- Closes the mouth of a greased 12 mm channel in a hardened steel plate, keeping chips out and grease in. It carries no clamping load.
- Datum: the plate's side face, depths measured inward.
- Seat: M14 x 1.5 parallel thread, 10.5 mm deep, with a mouth chamfered to 14.4 mm.
- It should end about flush with the face and use no more than 10 mm of depth.
- It must stay tight under vibration and flood coolant, yet come out for greasing with a 6 mm hexagon key.
- Needed: 9,000 a year.

There is no pressure to hold and 9,000 are needed a year, so I mould it in PA6-GF30. The mould forms the thread and unscrews from it.

The M14 x 1.5 thread is tapered 1:16, about 13.8 mm over the inner end and 14.2 mm over the outer. It starts freely in the parallel steel thread and binds as it goes home, so it seals and locks without a shoulder, a washer or glue. The depth at which it binds varies a little, which "about flush" allows.

The plug is 7 mm long. Its hexagon socket is 5 mm deep and leaves a closed floor of 2 mm. The socket measures 6.1 mm across flats at the floor and opens with 1 degree of draft, so the core pulls out and a 6 mm key goes in. Both ends have 0.6 mm chamfers, which also help to start the thread.

The part in build123d (millimetres):

```python
"""Channel plug. The outer face is on z = 0."""

from math import radians, tan
from build123d import *

PLUG_D = 14
PLUG_AF = 6.1
PLUG_EDGE = 0.6
PLUG_TAPER = 1 / 16
PLUG_L = 7
PLUG_SOCKET = 5
DRAFT = 1
DOWN = (Align.CENTER, Align.CENTER, Align.MAX)

with BuildPart() as plug:
    Cone((PLUG_D - PLUG_TAPER * PLUG_L / 2) / 2, (PLUG_D + PLUG_TAPER * PLUG_L / 2) / 2, PLUG_L, align=DOWN)
    chamfer(plug.edges().filter_by(GeomType.CIRCLE), PLUG_EDGE)
    with BuildSketch():
        RegularPolygon(PLUG_AF / 2 + PLUG_SOCKET * tan(radians(DRAFT)), 6, major_radius=False, rotation=30)
    extrude(amount=-PLUG_SOCKET, taper=DRAFT, mode=Mode.SUBTRACT)

result = plug.part
```
